A robot arm needs a corner piece between a joint and a link tube. Datum: the centre of the joint face, with z into the piece.

At the joint, a Ø46 spigot enters 8 mm and two Ø4 pins enter 6 mm, at radius 27, ±100° from the tube's direction. The coupling ring grips a Ø70 rim, 4 mm thick, with a 15° flank, and needs a Ø63 neck up to z = 9.8. A Ø38 contact board sits 9.7 mm deep, with M2.5 screws at y = 15.5 and −14, and passes its cables through a Ø21 way.

The tube's axis lies at z = 53, square to the joint axis. The tube has a Ø60 bore and starts 60 mm out. Adhesive will hold it.

Inside, a pair of plugs, 18 × 10 × 5 mm, is joined by hand, and must be reachable later. Peak load is 70 Nm at either end. Workshop dust and splashes; 200 a year.

At 200 a year the elbow is milled from 6061 billet. A casting would need a pattern, and both ends would still have to be machined to keep the axes square.

Two Ø82 legs meet at a right angle. The outer corner is cut off by a flat face at 39° to the joint face. This one opening looks into both legs, so fingers can reach the plugs. Six M2.5 threads around it take a cover.

The cable room is Ø67 along the tube's axis, which leaves 7.5 mm of wall where the opening breaks the ring. A Ø54 well leads down to a 5.1 mm floor, which carries the board's screws.

At the tube end the body flares down to a spigot, Ø59.76 and 18 mm long, for a 0.12 mm glue line. 70 Nm of bending puts 70,000 / (π × 29.9² × 18) = 1.4 MPa of shear on the adhesive, and about 9 MPa in the spigot's wall.

The part in CadQuery (millimetres):

```python
"""Elbow."""

import math
import cadquery as cq

ELBOW_RISE = 53  # from a link's near face to its tube's axis
RIM_R, RIM_T, NECK_R, NECK_T, FLANK = 35, 4, 31.5, 9.8, 15
PILOT_R = 23
MOUTH_LEAD = 0.8
WAY_R = 10.5
FEMALE_T = 9.7
PIN_CIRCLE_R, PIN_ANGLE, PIN_L, PIN_SEAT, PIN_MOUTH = 27, 100, 14, 8, 6  # off the diameter, so that a module goes on one way only; the pins lead the contacts
LINK_BOARD_SCREWS = [(0, 15.5), (0, -14)]  # unlike, so that the board goes in one way only
EPOXY = 0.12
ELBOW_R, COLLAR_X, FLARE_L, FLARE_ARC = 41, 50, 10, 16
LINK_R, LINK_WALL, SPIGOT_L, SPIGOT_BORE_R = 32.5, 2.5, 18, 26.5
ELBOW_ROOM_R, ELBOW_ROOM_X, ELBOW_WELL_R, ELBOW_FLOOR = 33.5, 38, 27, 14.8
COVER_SLOPE = 39
COVER_X = 6
COVER_SCREWS = [(a, side * y) for a, y in ((-48, 18), (4, 36.8), (51.5, 18)) for side in (1, -1)]
SCREW_D, PITCH = 2.5, 0.45
PIN_D = 4.1

pin_angle, slope = math.radians(PIN_ANGLE), math.radians(COVER_SLOPE)
PINS = [(PIN_CIRCLE_R * math.cos(pin_angle), side * PIN_CIRCLE_R * math.sin(pin_angle)) for side in (1, -1)]
COVER_FACE = cq.Plane((COVER_X, 0, ELBOW_RISE), (math.cos(slope), 0, math.sin(slope)), (-math.sin(slope), 0, math.cos(slope)))
TUBE_AXIS = cq.Plane((0, 0, ELBOW_RISE), (0, 0, -1), (1, 0, 0))
JOINT_FACE = cq.Plane((0, 0, 0), (1, 0, 0), (0, 0, -1))

SPIGOT_R = LINK_R - LINK_WALL
ELBOW_END = COLLAR_X + FLARE_L

# From the end of the neck over the rim and the pilot bore to the cable way
coupling = (
    cq.Workplane("XZ")
    .polyline([
        (WAY_R, ELBOW_FLOOR + 1),
        (ELBOW_R, ELBOW_FLOOR + 1),
        (ELBOW_R, NECK_T),
        (NECK_R, NECK_T),
        (NECK_R, RIM_T + (RIM_R - NECK_R) * math.tan(math.radians(FLANK))),
        (RIM_R, RIM_T),
        (RIM_R, 0.4),
        (RIM_R - 0.4, 0),
        (PILOT_R + MOUTH_LEAD, 0),
        (PILOT_R, MOUTH_LEAD),
        (PILOT_R, FEMALE_T),
        (WAY_R + 0.5, FEMALE_T),
        (WAY_R, FEMALE_T + 0.5),
    ])
    .close()
    .revolve(360, (0, 0, 0), (0, 1, 0))
)

collar = (
    cq.Workplane(cq.Plane((0, 0, ELBOW_RISE), (0, 0, -1), (0, -1, 0)))
    .moveTo(SPIGOT_BORE_R, ELBOW_END + SPIGOT_L)
    .lineTo(SPIGOT_R - EPOXY - 0.8, ELBOW_END + SPIGOT_L)
    .lineTo(SPIGOT_R - EPOXY, ELBOW_END + SPIGOT_L - 0.8)
    .lineTo(SPIGOT_R - EPOXY, ELBOW_END)
    .lineTo(LINK_R + 0.5, ELBOW_END)
    .radiusArc((ELBOW_R, COLLAR_X), -FLARE_ARC)
    .lineTo(ELBOW_R, ELBOW_ROOM_X - 1)
    .lineTo(SPIGOT_BORE_R, ELBOW_ROOM_X - 1)
    .close()
    .revolve(360, (0, 0, 0), (0, 1, 0))
)

# the leg on the drive's axis
elbow = cq.Workplane("XY", origin=(0, 0, ELBOW_FLOOR + 1)).circle(ELBOW_R).extrude(ELBOW_RISE).union(coupling)

# the leg on the tube's axis
elbow = elbow.union(cq.Workplane(TUBE_AXIS).circle(ELBOW_R).extrude(ELBOW_ROOM_X - 1)).union(collar)

# the sloping cover face
elbow = elbow.cut(cq.Workplane(COVER_FACE).rect(400, 400).extrude(200))

# cable room
elbow = (
    elbow
    .cut(cq.Workplane(TUBE_AXIS).workplane(offset=ELBOW_ROOM_X).circle(ELBOW_ROOM_R).extrude(-ELBOW_ROOM_X - ELBOW_R))
    .cut(cq.Workplane(TUBE_AXIS).circle(SPIGOT_BORE_R).extrude(ELBOW_END))
    .cut(cq.Workplane("XY", origin=(0, 0, ELBOW_FLOOR)).circle(ELBOW_WELL_R).extrude(2 * ELBOW_RISE))
)

# cable way and board screws
elbow = (
    elbow.copyWorkplane(cq.Workplane("XY", origin=(0, 0, ELBOW_FLOOR)))
    .pushPoints([(0, 0)])
    .hole(2 * WAY_R, ELBOW_FLOOR)
    .pushPoints(LINK_BOARD_SCREWS)
    .hole(SCREW_D, ELBOW_FLOOR - FEMALE_T)
)

# reamed pin holes
elbow = (
    elbow.copyWorkplane(cq.Workplane(JOINT_FACE))
    .pushPoints(PINS)
    .cskHole(PIN_D, PIN_MOUTH, 90, PIN_L - PIN_SEAT + 0.5)
    .pushPoints(PINS)
    .hole(PIN_D - 0.2, PIN_L - PIN_SEAT + 0.5 + 0.8)
)

# tapped cover holes, each with its core drilled deeper than the thread
elbow = (
    elbow.copyWorkplane(cq.Workplane(COVER_FACE))
    .pushPoints(COVER_SCREWS)
    .cboreHole(SCREW_D - PITCH, SCREW_D, 6.3, 6.3 + 1.6 * PITCH + 0.2)
)

result = elbow
```
